The wheels of our truck-shaped cooler need a bright cap that looks like a spoked alloy rim. It snaps on by hand, hides the axle's end and comes off for service.

All heights are from the wheel's middle plane, outward. The wheel has a seat at 40, up to 89.5 mm in radius. Inside it a dish narrows from 86 mm radius at 40 to 85 at 13. Four dimples in the dish's side, 90 degrees apart, are 12 mm across, about 1 mm deep and centred at 22.4. The 10 mm axle ends at 31.

A grey dummy brake disc, 124 mm across, hangs behind the cap with its front face at 28. It has five 3.2 mm holes on a 66 mm circle and should show between the spokes. Nothing may stand beyond 60.

Expect mud, sun and kerb scrapes. 8,000 a year.

Bright, thin and full of openings: this is injection-moulded ABS, chromed. The cap is 178 mm across with 1.8 mm walls. Five forked spokes leave ten windows, and skirts round the windows run back behind the face, so the spokes look deep and stay stiff without thick sections. The dummy nuts are cored from behind for the same reason.

Four tabs, 2 mm thick at the root, reach into the dish. Their barbs stand out to a radius of 86.2 mm, where the dish's wall is at about 85.5, so each tab bends by some 0.65 mm on the way in. Over 12.4 mm of free length that strains the root by 1.5 × 2 × 0.65 / 12.4² = 1.3 %, which bare ABS takes for the few times that a cap comes off. Chrome does not: it cracks well below 1 %, and its cracks run on into the ABS. So the tabs must be masked when the cap is plated. Each barb needs a slide in the tool.

The cap must also come off again. A barb with a square edge toward the rim would catch 86.2 − 85.6 = 0.6 mm behind the dimple's edge, and a pull would not bend the tab inward. So that edge is a 45 degree slope over the barb's whole height of 1.2 mm, all along its curve. A smaller bevel would leave a step that catches in a dish that comes out slightly narrow. The slope's foot lies 0.5 mm nearer the rim than a square edge would, or the cap would rattle.

Five bosses end at 28 and take tapping screws for the disc. The crown rises to 56, well clear of the axle.

The model, in CadQuery:

```python
"""Hubcap."""

import math
import cadquery as cq

DRAFT, BORE_DRAFT, LEAD_IN = 1, 0.6, 0.4
INSIDE_R = 1.2  # in the corners of the face's back
SPOKES, SPOKE_TURN, CAP_WALL = 5, 54, 1.8
CAP_R, CAP_Z, CAP_BACK_Z, CAP_TOP_Z = 89, 40, 28, 56
CAP_FACE = [(CAP_R, CAP_Z + 2), (81, CAP_Z + 2), (38, 52), (30, 47.5), (28, 47.5), (27, 53), (16, 53), (15, CAP_TOP_Z)]
CAP_INSIDE = [(13.6, CAP_TOP_Z - CAP_WALL), (14.6, 51.2), (25.5, 51.2), (26.5, 45.7), (30.5, 45.7), (38.3, 50.1)]
CAP_ROOT_R = 0.8  # at the roots of skirts, bosses and tabs; two of these fit behind the narrowest spoke
FORK_WINDOW = [(41, 4.5), (69.5, 21.5), (95, 6)]
WIDE_WINDOW = [(32, 8.5), (91, 23.5)]
CAP_RING_R, WINDOW_DRAFT, NUT_CIRCLE, NUT_R = 80.3, 2.5, 21.5, 4
TABS, TAB_W, TAB_RS, BARB_R, BARB_ZS = 4, 8, (83.3, 85), 86.2, (22, 26.5)
CATCH_D = 12
CATCH_Z = 22.4
DISC_SCREW_CIRCLE = 33
PILOT = 2.3


def slope(angle):
    return math.tan(math.radians(angle))


def polar(r, angle):
    return r * math.cos(math.radians(angle)), r * math.sin(math.radians(angle))


def about_first(points):
    """Half an outline, completed by its image across the first axis."""
    return [*points, *[(a, -b) for a, b in points[::-1] if b]]


def creases(part):
    """The sharp edges of a solid that lie in a hollow."""
    solid = part.solids().val()
    sides = {}
    for face in solid.Faces():
        for edge in face.Edges():
            sides.setdefault(edge, []).append(face)
    found = []
    for edge, faces in sides.items():
        if len(faces) == 2:
            at = edge.positionAt(0.5)
            m, n = (face.normalAt(at) for face in faces)
            if math.degrees(m.getAngle(n)) > 1 and solid.isInside(at + (m - n).normalized() * 0.2):
                found.append(edge)
    return found


def turned(points):
    """A solid turned about z from an outline (r, z)."""
    return cq.Workplane("XZ").polyline(points).close().revolve(360, (0, 0, 0), (0, 1, 0))


def post(r, z0, z1, angle=DRAFT):
    """A round boss or core pin that has radius r at z1 and grows toward z0."""
    height = abs(z1 - z0)
    return cq.Workplane(
        obj=cq.Solid.makeCone(r + height * slope(angle), r, height, cq.Vector(0, 0, z0), cq.Vector(0, 0, z1 - z0))
    )


def core_pin(d, mouth, end):
    """The core of a moulded hole, from its lead-in up to where it has diameter d."""
    r = d / 2 + (end - mouth) * slope(BORE_DRAFT)
    return turned([(0, mouth), (r + LEAD_IN, mouth), (r, mouth + LEAD_IN), (d / 2, end), (0, end)])


def copies(part, places):
    return cq.Workplane("XY").pushPoints(places).eachpoint(lambda loc: part.val().moved(loc))


def cap_windows(by=0):
    """The ten openings between the forked spokes; they narrow toward the back."""
    top, bottom = CAP_TOP_Z + 1, CAP_BACK_Z - 1
    grown = by + (top - CAP_FACE[0][1]) * slope(WINDOW_DRAFT)
    ring_r = CAP_RING_R + by - (CAP_FACE[0][1] - bottom) * slope(WINDOW_DRAFT)
    windows = cq.Workplane("XY")
    for k, half in enumerate((FORK_WINDOW, WIDE_WINDOW)):
        window = (
            cq.Workplane("XY", origin=(0, 0, top))
            .polyline(about_first(half))
            .close()
            .offset2D(grown, "intersection")
            .extrude(bottom - top, taper=WINDOW_DRAFT)
            .intersect(post(ring_r, top, bottom, WINDOW_DRAFT))
            .edges()
            .filter(lambda edge: edge.BoundingBox().zlen > 20)
            .fillet(2 + by)
        )
        for n in range(SPOKES):
            windows.add(window.rotate((0, 0, 0), (0, 0, 1), SPOKE_TURN + (n + k / 2) * 360 / SPOKES))
    return windows


NUT_PLACES = [polar(NUT_CIRCLE, SPOKE_TURN + (n + 0.5) * 360 / SPOKES) for n in range(SPOKES)]
DISC_SCREWS = [polar(DISC_SCREW_CIRCLE, SPOKE_TURN + n * 360 / SPOKES) for n in range(SPOKES)]

face, back = [*CAP_FACE, (0, CAP_TOP_Z)], [*CAP_INSIDE, (CAP_FACE[1][0], CAP_Z)]
behind = turned([(0, CAP_BACK_Z), (CAP_R - 1, CAP_BACK_Z), (CAP_R - 1, CAP_Z), *[(r, z - 1) for r, z in face[1:]]])

section = cq.Wire.makePolygon(
    [cq.Vector(r, 0, z) for r, z in [(0, CAP_TOP_Z - CAP_WALL), *back, (CAP_R, CAP_Z), *face]], close=True
)
section = section.fillet2D(INSIDE_R, [v for v in section.Vertices() if (v.X, v.Z) in back])
cap = cq.Workplane("XZ").add(section).toPending().revolve(360, (0, 0, 0), (0, 1, 0))

# skirts round the windows and bosses for the brake disc
skirts = (
    cq.Workplane("XY")
    .union(cap_windows(CAP_WALL))
    .union(copies(post(2.9, CAP_TOP_Z, CAP_BACK_Z, BORE_DRAFT), DISC_SCREWS))
    .intersect(behind)
)
cap = cap.union(skirts)
cap = cap.newObject([edge for edge in creases(cap) if not edge.IsClosed()]).fillet(CAP_ROOT_R)
cap = cap.cut(cap_windows())
cap = cap.cut(copies(core_pin(PILOT - 0.2, CAP_BACK_Z, CAP_BACK_Z + 18), DISC_SCREWS))

# dummy wheel nuts, cored from behind
nut = post(NUT_R, CAP_FACE[-2][1] - 1, CAP_TOP_Z + 0.5, 3).faces(">Z").edges().fillet(1)
nut_core = (
    post(NUT_R - CAP_WALL, CAP_FACE[-2][1] - 3, CAP_TOP_Z + 0.5 - CAP_WALL, 3)
    .faces(">Z")
    .edges()
    .fillet(CAP_ROOT_R)
)
cap = cap.union(copies(nut, NUT_PLACES)).cut(copies(nut_core, NUT_PLACES))

# barbed tabs that snap into the wheel's dimples
barb = turned(
    [(TAB_RS[1] - 1, BARB_ZS[0]), *zip((TAB_RS[1], BARB_R), BARB_ZS), (BARB_R, CAP_Z), (TAB_RS[1] - 1, CAP_Z)]
)
# toward the rim the barb slopes by 45 degrees over its whole height, so that a pull frees the cap
foot_r = CATCH_D / 2 + 0.35
barb = barb.intersect(
    cq.Workplane(
        obj=cq.Solid.makeCone(foot_r + 5, foot_r - 3, 8, cq.Vector(TAB_RS[1] - 5, 0, CATCH_Z), cq.Vector(1, 0, 0))
    )
)
tab_sides = (
    cq.Workplane("XY", origin=(0, 0, CAP_Z + 1))
    .polyline(about_first([(CAP_R - 10, TAB_W / 2 + 1), (CAP_R, TAB_W / 2)]))
    .close()
    .extrude(BARB_ZS[0] - 1 - (CAP_Z + 1), taper=DRAFT)
)
# each stands on a foot that sinks into the rim
foot = cq.Workplane("XY", origin=(sum(TAB_RS) / 2, 0, CAP_Z + 0.5)).box(TAB_RS[1] - TAB_RS[0] + 4, TAB_W + 4, 1)
tab = (
    barb.union(
        turned([(TAB_RS[0] - 0.3, CAP_Z + 1), (TAB_RS[0], BARB_ZS[0]), (TAB_RS[1], BARB_ZS[0]), (TAB_RS[1], CAP_Z + 1)])
    )
    .intersect(tab_sides)
    .union(foot)
    .edges(
        cq.selectors.BoxSelector(
            (TAB_RS[0] - 1.3, -TAB_W / 2 - 1, CAP_Z - 0.1), (TAB_RS[1] + 1, TAB_W / 2 + 1, CAP_Z + 0.1)
        )
    )
    .fillet(CAP_ROOT_R)
)
tabs = cq.Workplane("XY")
for n in range(TABS):
    tabs.add(tab.rotate((0, 0, 0), (0, 0, 1), n * 360 / TABS))

result = cap.union(tabs)
```
